This is the frame of an indoor robot car, 3,000 a year; most parts bolt to it with M3 screws. Measured ahead of the rear axle and either side of the centreline, it takes posts at -13.5 and 38.5 (±35 mm), 51 (±28.5), 93 (±25.5), 128 and 138 (±33.5), and servo angles at 104 and 116 (±24). The drive bracket has screws at 0 (0 and ±24) and at 19.6 (3 and 21 to the right). Steering knuckles turn in it on 4 mm journals at 138 (±41). Bumper posts stand at 182.5 (±9.5) and 198.5 (±30.5), on a surface 9 mm higher than the rest. The front tyres swing in to about 32 mm from the centreline near 165. The loaded car weighs 12 N on axles 138 mm apart; one front wheel, 60.5 mm out, may take 50 N. The frame may weigh 100 g.

At 1.9 mm this area would weigh about 240 g in steel, so I use aluminium 5052-H32, laser-cut, bent and powder-coated. The car's weight gives 12 x 138 / 4 = 414 N mm at mid-span, only about 12 MPa. The 50 N on a front wheel counts for more: 50 x 29.8 / 19.9 = 75 MPa just inboard of the knuckle posts' screw heads.

Two 35 degree bends lift the nose by the 9 mm that the bumper needs. The plate narrows to 60 mm between the front wheels to clear the tyres at lock. Round ears of 15 mm radius reach back out to the knuckles and leave 2.9 mm of metal outside each 4.2 mm pivot hole. These two holes are plugged for coating: 0.06 to 0.1 mm of powder on the wall would take 0.12 to 0.2 mm off the diameter, and the 4 mm journals have only 0.2 mm of play.

The rear pair of bumper holes lies about 4 mm from the upper bend, so it is drilled after bending and stays round. All other holes are cut flat. Sixteen further M3 holes and two slots are left free.

The model, in CadQuery:

```python
"""Base plate.

x points to the car's left, y to its rear, z up; the origin lies on the plate's underside, below the middle of the rear axle.
"""

import math
import cadquery as cq

RIGHT, LEFT = -1, 1
SIDES = (RIGHT, LEFT)
WHEELBASE = 138
FRONT_Y = -WHEELBASE
KINGPIN_X = 41
PLATE_T = 1.9  # 2 mm sheet, in the shop's nearest gauge
M3_HOLE = 3.4
BUSH_D = 4
PIVOT_HOLE = BUSH_D + 0.2  # the journal turns in it
KNUCKLE_POST_X, KNUCKLE_POST_PITCH = 33.5, 10
BUMPER_ROWS = ((9.5, -182.5), (30.5, -198.5))


def pairs(*points):
    """Each point on the car's right and on its left."""
    return [(side * x, y) for x, y in points for side in SIDES]


REAR_POSTS = pairs((35, 13.5), (35, -38.5))
DECK_POSTS = pairs((28.5, -51), (25.5, -93))
KNUCKLE_POSTS = pairs((KNUCKLE_POST_X, FRONT_Y), (KNUCKLE_POST_X, FRONT_Y + KNUCKLE_POST_PITCH))
BUMPER_POSTS = pairs(*BUMPER_ROWS)
MODULE, MOTOR_TEETH, AXLE_TEETH = 0.5, 56, 30
GEAR_CENTRES = MODULE * (MOTOR_TEETH + AXLE_TEETH) / 2
MOTOR_RISE = 24  # degrees above the axle
MOTOR_Y = -GEAR_CENTRES * math.cos(math.radians(MOTOR_RISE))
AXLE_L = 103
COUPLING_L = 17
COUPLING_BORE_L = 10
COUPLING_X = AXLE_L / 2 - COUPLING_BORE_L
BRACKET_BOLTS = [(-24, 0), (0, 0), (24, 0), (-21, MOTOR_Y), (-3, MOTOR_Y)]
HUB_SEAT_Z = 10.5
REAR_WHEEL_X = COUPLING_X + COUPLING_L - HUB_SEAT_Z  # a rear wheel's inner face
SERVO_HOLES = (48, 10)
ANGLE_ROWS = (-104, -116)
ANGLE_BOLTS = pairs(*[(SERVO_HOLES[0] / 2, y) for y in ANGLE_ROWS])
RAMP_Y, RAMP_ANGLE, NOSE_RISE = -165.5, 35, 9
RAMP_END = RAMP_Y - NOSE_RISE / math.tan(math.radians(RAMP_ANGLE))
BASE_REAR, BASE_FRONT, WAIST_X = 18, -206, 30
BASE_OUTLINE = ((41, BASE_REAR, 5), (41, -35, 20), (WAIST_X, -100, 20), (WAIST_X, -172, 12), (32, RAMP_END, 20), (43.5, BASE_FRONT, 9))
BASE_EAR_X, BASE_EAR_R, BASE_EAR_BLEND = 31, 15, 4
BASE_SLOTS, BASE_SLOT = pairs((16.5, -62)), (3.7, 22.5)
NOSE_HOLES = [(0, BUMPER_ROWS[1][1]), *pairs((10.5, BUMPER_ROWS[1][1]), (21, BUMPER_ROWS[1][1]))]
SPARE_HOLES = [(3, 5.5), (21, 5.5), (0, -14), *pairs((24, -14), (9, -26.5), (31.5, -67), (KNUCKLE_POST_X, FRONT_Y - KNUCKLE_POST_PITCH))]


def outline(corners):
    """A face through the corners; a third number is that corner's radius."""
    points = [corner[:2] for corner in corners]
    shape = cq.Sketch().polygon([*points, points[0]])
    for x, y, *radius in corners:
        if radius:
            shape = shape.reset().vertices(cq.selectors.NearestToPointSelector((x, y, 0))).fillet(radius[0])
    return shape.reset()


def both_sides(half):
    return [*half, *[(-x, *rest) for x, *rest in reversed(half)]]


def base_plan(bottom, height):
    """The base plate's outline with its holes, as a block."""
    holes = REAR_POSTS + DECK_POSTS + KNUCKLE_POSTS + BUMPER_POSTS + BRACKET_BOLTS + ANGLE_BOLTS + SPARE_HOLES + NOSE_HOLES
    return (
        cq.Workplane("XY", origin=(0, 0, bottom))
        .placeSketch(outline(both_sides(BASE_OUTLINE)))
        .extrude(height)
        .pushPoints(pairs((BASE_EAR_X, FRONT_Y)))
        .circle(BASE_EAR_R)
        .extrude(height)
        .edges("|Z")
        .filter(lambda e: abs(abs(e.Center().x) - WAIST_X) < 0.01 and abs(e.Center().y - FRONT_Y) < BASE_EAR_R + 1)
        .fillet(BASE_EAR_BLEND)
        .pushPoints(holes)
        .circle(M3_HOLE / 2)
        .cutBlind(height)
        .pushPoints(pairs((KINGPIN_X, FRONT_Y)))
        .circle(PIVOT_HOLE / 2)
        .cutBlind(height)
        .pushPoints(BASE_SLOTS)
        .rect(*BASE_SLOT)
        .cutBlind(height)
    )


t, lap = PLATE_T, PLATE_T * math.tan(math.radians(RAMP_ANGLE / 2))
side = [(BASE_REAR + 1, 0), (RAMP_Y, 0, 2 * t), (RAMP_END, NOSE_RISE, t), (BASE_FRONT - 1, NOSE_RISE),
        (BASE_FRONT - 1, NOSE_RISE + t), (RAMP_END + lap, NOSE_RISE + t, 2 * t), (RAMP_Y + lap, t, t), (BASE_REAR + 1, t)]
plate = (
    cq.Workplane("YZ", origin=(-REAR_WHEEL_X, 0, 0))
    .placeSketch(outline(side))
    .extrude(2 * REAR_WHEEL_X)
    .intersect(base_plan(-t, NOSE_RISE + 3 * t))
)

result = plate
```
